The lower half of a filter funnel: it holds the membrane, meets the cup and drains into a stopper.

Heights from its upper flange face:
- Membrane, 47 mm disc, at +4 mm, laid with forceps.
- Support screen, conical, 39.5 mm at the top, 37.5 mm at the foot, 4.5 mm high. It must lie just below the membrane's seat and passes on 87 N.
- Cup: a 50.5 mm recess, its roof at +9.1 mm, fits over the base. Its 46.6 mm land presses on the membrane. Its flange is 76 mm.
- Ring magnet, 71 x 56 x 7 mm, under a welded cover ring, 74 x 53 x 1.2 mm, flush with the flange face. It pulls with 16 N.
- Stopper: 7 mm bore from -53 to -78 mm. The stem must grip there and drip below it.

Autoclaved at 121 °C between uses. Make 3,000 a year.

Repeated steam and a shape with grooves and a long stem lead to injection-moulded PPSU.

The flange is 76 mm, like the cup's. Its groove gives the magnet 0.3 mm of play, since PPSU grows more than ferrite, and a step takes the cover. A 50 mm boss centres the cup with 0.25 mm a side.

The membrane lies in a 47.6 mm seat, inside a thin lip with a lead-in. A 6 mm gap in the lip lets forceps under the edge. The screen rests on a ledge round a 35 mm opening, 0.2 mm below the seat, so it cannot hold the cup up.

The throat curves into a stem that ends at -93 mm. It tapers from 10.5 to 7 mm, which also frees the core pin. In the stopper it measures 8.8 to 7.7 mm, so a 7 mm bore is tight all the way. The wall is 1.4 mm, and the tip is cut at a slant.

The model, in build123d:

```python
"""Funnel base."""

import math
from build123d import *

EDGE = 0.5
DRAFT = 1
FLANGE_D = 76
BASE_H = 10.5
FLANGE_R = 0.8
WALL = 2
STEM_D, STEM_FROM, TIP_D, STEM_L = 10.5, 15, 7, 93
STEM_WALL, TIP_CUT = 1.4, 35
MAGNET_OD, MAGNET_ID, MAGNET_H, MAGNET_PLAY = 71, 56, 7, 0.3  # loose in its groove, for the autoclave
COVER_OD = 74
COVER_ID = 53
COVER_T = 1.2
BOSS_D = 50
BOSS_H = 4
LIP_H = 2.4
LIP_LEAD = 0.5
FILTER_D = 47
FILTER_SEAT = 47.6
OPEN_D = 35
FORCEPS_W, FORCEPS_IN, FORCEPS_DEPTH = 6, 1.5, 0.8
SCREEN_D, SCREEN_FOOT = 39.5, 37.5  # a cone in a cone: upside down it stands 3 proud and holds the cup off
SCREEN_H = 4.5
SCREEN_PLAY = 0.25
SCREEN_SUNK = 0.2
INNER_R = 0.5
LEDGE_Z = BOSS_H - SCREEN_SUNK - SCREEN_H


def lean(height):
    """What the draft takes over a height."""
    return height * math.tan(math.radians(DRAFT))


def corners(sketch, *spots):
    return [sketch.vertices().sort_by_distance(spot)[0] for spot in spots]


def magnet_groove(way):
    """Outline of the groove for a magnet and the step for its cover, from outside in."""
    out, inn, deep = MAGNET_OD / 2 + MAGNET_PLAY, MAGNET_ID / 2 - MAGNET_PLAY, MAGNET_H + MAGNET_PLAY
    step_out, step_in = COVER_OD / 2, COVER_ID / 2
    steps = [(step_out, 0), (step_out, COVER_T), (out + lean(deep), COVER_T), (out, COVER_T + deep),
             (inn, COVER_T + deep), (inn - lean(deep), COVER_T), (step_in, COVER_T), (step_in, 0)]
    return [(r, way * z) for r, z in steps]


r, boss, seat, ledge = FLANGE_D / 2, BOSS_D / 2, SCREEN_FOOT / 2 + SCREEN_PLAY, LEDGE_Z
mouth, lip, top = SCREEN_D / 2 + SCREEN_PLAY, FILTER_SEAT / 2, BOSS_H + LIP_H
skirt, ceiling = MAGNET_ID / 2 - MAGNET_PLAY - WALL, BOSS_H - WALL
throat, under = (OPEN_D / 2, ledge), (OPEN_D / 2 + 0.5, ledge - WALL)
bore, stem = (STEM_D / 2 - STEM_WALL, -STEM_FROM), (STEM_D / 2, -STEM_FROM)
with BuildPart() as base:
    with BuildSketch(Plane.XZ) as half:
        with BuildLine():
            Polyline(under, (seat + WALL - EDGE, ledge - WALL), (mouth + WALL - EDGE, ceiling), (boss - WALL, ceiling),
                     (boss - WALL + lean(BOSS_H), -WALL), (skirt - lean(BASE_H), -WALL), (skirt, -BASE_H), (r - lean(BASE_H), -BASE_H), (r, 0),
                     *magnet_groove(-1), (boss, 0), (boss - lean(BOSS_H), top), (lip + LIP_LEAD, top), (lip, top - LIP_H / 2),
                     (lip, BOSS_H), (mouth, BOSS_H), (seat, ledge), throat)
            Polyline(bore, (TIP_D / 2 - STEM_WALL, -STEM_L), (TIP_D / 2, -STEM_L), stem)
            flare = (STEM_D - TIP_D, 2 * (STEM_L - STEM_FROM))
            TangentArc(bore, throat, tangent=flare)
            TangentArc(stem, under, tangent=flare)
        make_face()
        fillet(corners(half, (r, -BASE_H), (skirt, -BASE_H), (skirt, -WALL), under), FLANGE_R)
        fillet(corners(half, (mouth + WALL - EDGE, ceiling), (boss - WALL, ceiling), *magnet_groove(-1)[3:5]), INNER_R)
    revolve(axis=Axis.Z)
    with Locations((0, -FILTER_D / 2 + FORCEPS_IN, BOSS_H - FORCEPS_DEPTH)):
        Box(FORCEPS_W, BOSS_H, BOSS_H, align=(Align.CENTER, Align.MAX, Align.MIN), mode=Mode.SUBTRACT)
    split(bisect_by=Plane(Pos(TIP_D / 2, 0, -STEM_L) * Rot(0, TIP_CUT, 0)))

result = base.part
```
